Twelve round cells of 70 g each stand in a plastic holder inside a drone's battery. Between the holder and the case's floor there's a gap of 1 mm, which may be 0.3 mm more or less from one battery to the next. Fill it so that the pack can't rattle in flight, or knock on the floor in a 3 g landing (about 25 N).

In plan, x runs along the battery's centre line. The cells are 23 mm apart in three rows: five at x = 183, four at x = 163.1 and three at x = 143.2, each row centred on y = 0. Three hollow posts of 10 mm rise from the floor at (124, 0) and (167, ±51.5). The piece has to stay put while the pack is lowered onto it. We build 300 batteries a year.

The gap varies, so the filler must be soft and thicker than the gap ever gets. I take self-adhesive foam sheet of 1.5 mm. It is squeezed by a third at 1 mm and still touches at 1.3 mm.

The outline is a hexagon round each cell, 23.6 mm across flats. At a pitch of 23 mm these merge into one sheet, so every cell has foam beneath it and there is only one piece to lay. The holder's lip bears on about half of its roughly 5,500 mm². There the landing's 25 N is less than 0.01 MPa, so the foam is hardly loaded.

Round cuts of 12 mm in the edge leave 1 mm round the two outer posts; the third stands clear of the sheet. The sheet is laser-cut, which needs no die at 300 a year, and its adhesive holds it on the floor while the cells go in.

The model, in build123d:

```python
"""Cell pad. Foam under the pack: it takes up the heights' scatter and keeps the cells still."""

import math
from build123d import *

CELL_PITCH = 23
CELL_ROW_X = 183
CELL_PAD_T = 1.5
STRING = [(2, -1), (1, -1.5), (0, -2), (0, -1), (1, -0.5), (2, 0), (1, 0.5), (0, 0), (0, 1), (0, 2), (1, 1.5), (2, 1)]  # row and place, in series
WELLS, WELL_D = [(124, 0), (167, -51.5), (167, 51.5)], 10
SUB = Mode.SUBTRACT


def cos(angle):
    return math.cos(math.radians(angle))


CELLS = [(CELL_ROW_X - row * CELL_PITCH * cos(30), place * CELL_PITCH) for row, place in STRING]


def holes(places, d):
    with Locations(*places):
        Circle(d / 2, mode=SUB)


with BuildPart() as part:
    with BuildSketch():
        with Locations(*CELLS):
            RegularPolygon(CELL_PITCH / 2 + 0.3, 6, major_radius=False, rotation=30)
        holes(WELLS, WELL_D + 2)
    extrude(amount=CELL_PAD_T)

result = part.part
```
